Design the inner shell of an insulated door. It nests in an outer tray whose inside is 575 x 689 mm and 27.5 mm deep, measured from the door's back plane.

A gasket pushes into the gap between the two shells and grips in a groove 3 to 5 mm wide, all round. On the hinge edge that gap also holds a 3 mm backing angle. The angle's other leg lies on the tray's floor and is 3 mm thick.

Screws come through the tray 12.5 mm from the back plane:
- hinge edge: M5 at ±241, ±271 and ±301 mm from mid-height; these must hold the shell;
- latch edge: M5 tips at -15 and +49 mm;
- top and bottom: M4 tips, 37.5 mm from the tray's inner latch-side face.

The back faces food at 90 °C and steam. 5,000 needed yearly.

Two folded trays never match exactly, so I fix this one along a single edge and let the others float.

It is laser cut and folded from 1.52 mm aluminium 5052, 567 x 681 mm. That leaves a 4 mm groove all round: the middle of the gasket's range, and exactly the 3 mm angle plus the 1 mm insert heads at the hinge edge.

Six 7 mm holes there take M5 rivet nuts, and the hinge screws clamp the stack solid. At the other three edges the screw tips only peg the shell. The latch edge has 6 mm holes round its M5 tips. Top and bottom have 7 x 5 mm slots round the M4 tips, so a difference in width between the trays does no harm.

The flanges are 23 mm deep. They stop 1.5 mm short of the angle's leg on the tray's floor, so the shell's depth is not set by a flange touching down.

The part in CadQuery (millimetres):

```python
"""Door liner. Clamped along the hinge edge only; the tips of the screws in the other three edges peg it, so the pans need not fit each other.

The door's back plane is z = 0, and the flanges point to +z. y runs up from the outer tray's lower outside edge, so mid-height is y = 346.
The hinge edge is at +x.
"""

import cadquery as cq

SHEET = 1.52
BEND_R = 2
CORNER_GAP = 0.25
M5_CLEAR = 5.5
RIVET_NUT_HOLE = 7
SLOT = (7, 5)
SIDES = (-1, 1)
DOOR_W = 578
DOOR_H = 692
DOOR_BACK = 10
STILE_T = 3
RIVET_NUT_HEAD = 1
GROOVE, DOOR_LINER_RIM = STILE_T + RIVET_NUT_HEAD, 23  # between the two pans, for the gasket's dart
EDGE_Y = 22.5  # screws in the door's edges; this and DOOR_BACK are measured from the cabinet's front face
LINER_SCREW_X = -250  # in the upper and the lower edge
HINGE_SCREW_PITCH = 30
HINGE_FROM_END = 75
HINGE_ZS = (HINGE_FROM_END, DOOR_H - HINGE_FROM_END)
HINGE_SCREW_ZS = [z + k * HINGE_SCREW_PITCH for z in HINGE_ZS for k in (-1, 0, 1)]
LATCH_Z = 309
LATCH_SCREW_YS = (22, 86)
LOW = (True, True, False)


def bent(plane, a, b, high, t=SHEET):
    """Section of a sheet from a to b, with both ends bent up to this height."""
    r = BEND_R + t
    return (
        plane.moveTo(a, high)
        .lineTo(a, r)
        .tangentArcPoint((a + r, 0), relative=False)
        .lineTo(b - r, 0)
        .tangentArcPoint((b, r), relative=False)
        .lineTo(b, high)
        .lineTo(b - t, high)
        .lineTo(b - t, r)
        .tangentArcPoint((b - r, t), relative=False)
        .lineTo(a + r, t)
        .tangentArcPoint((a + t, r), relative=False)
        .lineTo(a + t, high)
        .close()
    )


def pan(width, y0, y1, high, t=SHEET):
    """A sheet on z = 0 with four edges folded up to this height; the side flanges lap the corners."""
    # the corners are drawn as they leave the brake
    r, x = BEND_R + t, width / 2
    across = bent(cq.Workplane("XZ", origin=(0, y0 + r, 0)), -x, x, high, t).extrude(y0 - y1 + 2 * r)
    along = bent(cq.Workplane("YZ"), y0, y1, high, t).extrude(x - r, both=True)
    side_flanges = (
        cq.Workplane("XY", origin=(0, 0, r))
        .pushPoints([(s * (x - t / 2), (y0 + y1) / 2) for s in SIDES])
        .box(t, y1 - y0, high - r, centered=LOW)
    )
    end_flanges = (
        cq.Workplane("XY", origin=(0, 0, r))
        .pushPoints([(0, y0 + t / 2), (0, y1 - t / 2)])
        .box(width - 2 * t - 2 * CORNER_GAP, t, high - r, centered=LOW)
    )
    return across.union(along).union(side_flanges).union(end_flanges)


def holes(plane, points, d, deep=6):
    """Cutters for holes in a wall that lies on the plane."""
    return plane.pushPoints(points).circle(d / 2).extrude(deep, both=True)


HINGE_EDGE, LATCH_EDGE = HINGE_SCREW_ZS, [LATCH_Z + y for y in LATCH_SCREW_YS]
LINER_INSET = SHEET + GROOVE

x, z = DOOR_W / 2 - LINER_INSET, EDGE_Y - DOOR_BACK
hinge_holes = holes(cq.Workplane("YZ", origin=(x, 0, 0)), [(y, z) for y in HINGE_EDGE], RIVET_NUT_HOLE)
latch_holes = holes(cq.Workplane("YZ", origin=(-x, 0, 0)), [(y, z) for y in LATCH_EDGE], M5_CLEAR + 0.5)
screw_slots = cq.Workplane("XZ").center(LINER_SCREW_X, z).slot2D(*SLOT).extrude(DOOR_H, both=True)

result = (
    pan(2 * x, LINER_INSET, DOOR_H - LINER_INSET, DOOR_LINER_RIM)
    .cut(hinge_holes)
    .cut(latch_holes)
    .cut(screw_slots)
)
```
